This cap closes a linear axis's driven end, holds its screw and carries the 0.6 kg drive by its housing. Measure from the screw's axis at the body's end face, x into the body, z up. The body (32 mm square, z −20 to 12) has M2.5 threads at y ±13, z −12 and 8, and 2 mm dowels at y ±11.4, z −17.2, 2.5 mm proud. Two 6 x 15 x 5 mm angular contact bearings end at x 3, held by an M18 x 1 ring. The housing has a 25 mm bore, 7 mm deep, with four radial M3 screws 3.6 mm from its face. A rubber ring, 14.2 mm across and 6 long, must meet the carriage at x 14. A 16 mm strip at z 11.6, over a 10 mm slot, is clamped by two M2.5 screws at x 2.1, y ±4.5. Thrust is 40 N, at peak 80 N; 4,000 a year.

So many seats on one small piece suit a die casting in A380, machined only where something fits. Bearing seat, M18 thread and the 25 mm spigot are turned in one clamping, so screw and coupling share an axis. The dowels place that axis on the body; the screw holes are 2.9 mm, with clearance.

The joint is milled on lands at both sides and the bottom, and cast back 0.1 mm between them, so the cap can't rock. Pockets 8 mm deep keep the 10.5 mm plate from becoming one thick lump.

The spigot's V-groove has its middle 3.44 mm from the plate. The housing's screws at 3.6 mm press on its outer flank and pull the housing home. Between groove and thread 2.2 mm of wall remains.

A 10.5 mm boss holds the rubber ring 2.5 mm deep. Above, a 3 mm tongue carries the strip's screws, and a ramped anvil slides in under the strip to take their force.

CAD program (FreeCAD, mm):

```python
"""Drive cap."""

import math
import FreeCAD as App
import Part
from FreeCAD import Vector

CAST_DRAFT, CORE_DRAFT, CAST_R, STOCK = 0.5, 1.5, 0.8, 0.4  # die castings: draft outside and inside, inside corners, stock
LEAD_IN = 0.3
CLEARANCE = {2: 2.4, 2.5: 2.9, 3: 3.4}
SEAT_Z = 11.6
SLOT_W = 10  # under the strip
PORT_Y = 13
PORT_Z = (-12, 8)
CAP_SCREWS = [(side * PORT_Y, z) for side in (-1, 1) for z in PORT_Z]
DOWELS = [(-11.4, -17.2), (11.4, -17.2)]
DOWEL_D = 2
DOWEL_OUT = 2.5
HOME_X = 47.5
BODY_L = 60
NUT_FLANGE_T = 3.5
FIXED_D, FIXED_W, FIXED_X = 15, 5, 3  # two angular contact bearings; x of their shoulder
FIXED_END = FIXED_X - 2 * FIXED_W
RING_D = 18
RING_PITCH = 1
RING_NOSE = 2
PAD_D = 13.8
PAD_SEAT = 2.5
PAD_PROUD = 3.5
CAP_W, CAP_TOP, CAP_BOTTOM = 30.2, 15.6, -19.7
DRIVE_CAP_T = 10.5
TONGUE_W, TONGUE_L, TONGUE_Z, TONGUE_T, TONGUE_ARC = 18.4, 4.5, 16.3, 3, (1.7, 3.7)
STRIP_SCREW_X = 2.1
STRIP_SCREW_Y = 4.5
ANVIL_RAMP = 1  # leads the anvil in under the strip
LAND_Y, LAND_Z, RELIEF = 10.7, -16.3, 0.1  # the joint is milled outside these, and cast back within them
NOTCH_W = 6.2
DRIVE_NOTCH = 3.2
SPIGOT_D, SPIGOT_L, GROOVE_D, GROOVE_W = 25, 6.5, 22.4, (2.2, 4.8)
SET_SCREW_X = 3.6
GROOVE_X = SET_SCREW_X - 0.16  # the screws bear on the outer flank and draw the housing home
DRIVE_BOSS_D = 19
THROAT_D = 11.5
DRIVE_BOSS_L = HOME_X - BODY_L / 2 - NUT_FLANGE_T - PAD_PROUD
CAP_POCKETS, CAP_POCKET_DEPTH = [(0, -14.2, 17, 6), (11.4, -2, 3, 11), (-11.4, -2, 3, 11)], 8  # y, z, size
DOWN = Vector(0, 0, -1)
BACK = Vector(-1, 0, 0)


def slant(length, angle):
    return length * math.tan(math.radians(angle))


def turned(points):
    """Revolves a half section of (x, radius) about X."""
    corners = [Vector(x, radius, 0) for x, radius in points]
    half = Part.Face(Part.makePolygon(corners + corners[:1]))
    return half.revolve(Vector(0, 0, 0), Vector(1, 0, 0), 360)


def rectangle(x, y, z, w, h, r=0):
    """A rectangle across the screw, centred on y, z, with corner radius r."""
    signs = ((1, 1), (-1, 1), (-1, -1), (1, -1))
    centres = [Vector(x, y + sy * (w / 2 - r), z + sz * (h / 2 - r)) for sy, sz in signs]
    if not r:
        return Part.makePolygon(centres + centres[:1])
    arcs = []
    for i, centre in enumerate(centres):
        angles = [math.radians(90 * i + a) for a in (0, 45, 90)]
        arcs.append([centre + Vector(0, r * math.cos(a), r * math.sin(a)) for a in angles])
    edges = []
    for arc, following in zip(arcs, arcs[1:] + arcs[:1]):
        edges.append(Part.Arc(*arc).toShape())
        edges.append(Part.makeLine(arc[2], following[0]))
    return Part.Wire(edges)


def prism(x, size, length, at, r=0, taper=0):
    """Extrudes a rectangle with corner radius r along X, with draft. A negative length goes back."""
    (w, h), (y, z) = size, at
    inset = slant(abs(length), taper)
    start = rectangle(x, y, z, w, h, r)
    end = rectangle(x + length, y, z, w - 2 * inset, h - 2 * inset, r - inset if r else 0)
    return Part.makeLoft([start, end], True, True)


def cored(x, size, depth, at, r, taper):
    """A cast pocket, with draft and a rounded floor."""
    core = prism(x, size, -depth, at, r, taper)
    return core.makeFillet(CAST_R, [e for e in core.Edges if e.CenterOfMass.x < x - depth + 0.01])


def hole(at, along, d, depth, wide=None, wide_depth=None):
    """A drilled hole, with its point and its thread or reamed size."""
    r = d / 2
    wide = (wide or d) / 2
    to = wide_depth or depth
    points = [(0, 0), (0, wide), (to, wide), (to, r), (depth, r), (depth + 0.6 * r, 0)]
    tool = turned(list(dict.fromkeys(points)))
    tool.Placement = App.Placement(Vector(*at), App.Rotation(Vector(1, 0, 0), along))
    return tool


def cap_plate(thick, boss_d, boss_l):
    """The cast plate with its boss, anvil and tongue. The joint is at x = 0; boss and tongue reach into and over the body."""
    plate = prism(0, (CAP_W, CAP_TOP - CAP_BOTTOM), -thick, (0, (CAP_TOP + CAP_BOTTOM) / 2), 0.6, CAST_DRAFT)
    plate = plate.cut(Part.makeBox(RELIEF, 2 * LAND_Y, CAP_TOP - 2 - LAND_Z, Vector(-RELIEF, -LAND_Y, LAND_Z)))

    boss = turned([(-1, 0), (-1, boss_d / 2 + 0.6), (-RELIEF, boss_d / 2 + 0.6), (-RELIEF, boss_d / 2),
                   (boss_l, boss_d / 2 - slant(boss_l, CORE_DRAFT)), (boss_l, 0)])
    boss = boss.makeFillet(0.5, [e for e in boss.Edges
                                 if isinstance(e.Curve, Part.Circle) and abs(e.Curve.Radius - boss_d / 2) < 1e-4])

    # under the strip
    anvil = prism(-RELIEF, (SLOT_W - 0.4, 4.6), RELIEF + TONGUE_L + ANVIL_RAMP, (0, SEAT_Z - 2.3), taper=CAST_DRAFT)
    anvil = anvil.makeChamfer(ANVIL_RAMP, [e for e in anvil.Edges
                                           if e.CenterOfMass.x > TONGUE_L + ANVIL_RAMP - 0.01
                                           and e.CenterOfMass.z > SEAT_Z - 0.1])

    front, rear = [prism(0, (TONGUE_W, TONGUE_T), length, (0, TONGUE_Z - TONGUE_T / 2), taper=CAST_DRAFT)
                   for length in (TONGUE_L, -TONGUE_L)]
    side, middle = TONGUE_ARC
    left, right = Vector(-side, -TONGUE_W / 2 - 0.1, 0), Vector(-side, TONGUE_W / 2 + 0.1, 0)
    arc = Part.Arc(left, Vector(-middle, 0, 0), right).toShape()
    sides = Part.makePolygon([right, Vector(TONGUE_L + 1, TONGUE_W, 0), Vector(TONGUE_L + 1, -TONGUE_W, 0), left])
    outline = Part.Face(Part.Wire([arc] + sides.Edges))
    tongue = front.fuse(rear).common(outline.extrude(Vector(0, 0, 2 * TONGUE_Z)))

    plate = plate.multiFuse([boss, anvil, tongue]).removeSplitter()
    return plate.cut(turned([(boss_l, 0), (boss_l, PAD_D / 2 + LEAD_IN), (boss_l - LEAD_IN, PAD_D / 2),
                             (boss_l - PAD_SEAT, PAD_D / 2), (boss_l - PAD_SEAT, 0)]))


def cap_notches(x):
    """Seats for the screw heads, open to the sides, from x outward."""
    return [prism(x, (3 * NOTCH_W, NOTCH_W - 0.1), -12, (y + math.copysign(NOTCH_W, y), z), NOTCH_W / 2 - 0.2, -1)
            for y, z in CAP_SCREWS]


def cap_holes(grip):
    return [*(hole((0, y, z), BACK, CLEARANCE[2.5], grip + 0.3) for y, z in CAP_SCREWS),
            *(hole((0, y, z), BACK, DOWEL_D - 0.2, DOWEL_OUT + 0.5, DOWEL_D + 0.01) for y, z in DOWELS),
            *(hole((STRIP_SCREW_X, y, TONGUE_Z), DOWN, 2.05, TONGUE_T + 0.95, 2.5, TONGUE_T + 0.9)
              for y in (-STRIP_SCREW_Y, STRIP_SCREW_Y))]


SPIGOT_END = -DRIVE_CAP_T - SPIGOT_L
RING_THREAD_END, RING_SHOULDER = FIXED_END - RING_NOSE + 0.5, FIXED_END + 0.3

r, middle, (floor, mouth) = SPIGOT_D / 2 - 0.01, -DRIVE_CAP_T - GROOVE_X, GROOVE_W
core = (RING_D - RING_PITCH) / 2

spigot = turned([(SPIGOT_END, 0), (SPIGOT_END, r - LEAD_IN), (SPIGOT_END + LEAD_IN, r), (middle - mouth / 2, r),
                 (middle - floor / 2, GROOVE_D / 2), (middle + floor / 2, GROOVE_D / 2), (middle + mouth / 2, r),
                 (-DRIVE_CAP_T, r), (-DRIVE_CAP_T, 0)])
cap = cap_plate(DRIVE_CAP_T, DRIVE_BOSS_D, DRIVE_BOSS_L).fuse(spigot).removeSplitter()
for notch in cap_notches(DRIVE_NOTCH - DRIVE_CAP_T):
    cap = cap.cut(notch)

throat = Part.makeCone(THROAT_D / 2, THROAT_D / 2 + 0.4, DRIVE_BOSS_L - FIXED_X + STOCK,
                       Vector(FIXED_X - STOCK, 0, 0), Vector(1, 0, 0))
cap = cap.cut(throat)
for y, z, w, h in CAP_POCKETS:
    cap = cap.cut(cored(STOCK, (w, h), CAP_POCKET_DEPTH + STOCK, (y, z), 1.4, 3))

bore = turned([(SPIGOT_END, 0), (SPIGOT_END, RING_D / 2), (RING_THREAD_END, RING_D / 2), (RING_THREAD_END, core),
               (RING_SHOULDER, core), (RING_SHOULDER, FIXED_D / 2 + LEAD_IN), (RING_SHOULDER + LEAD_IN, FIXED_D / 2),
               (FIXED_X, FIXED_D / 2), (FIXED_X, 0)])
cap = cap.cut(bore)
for tool in cap_holes(DRIVE_CAP_T - DRIVE_NOTCH):
    cap = cap.cut(tool)

result = cap.removeSplitter()
Part.show(result)
```
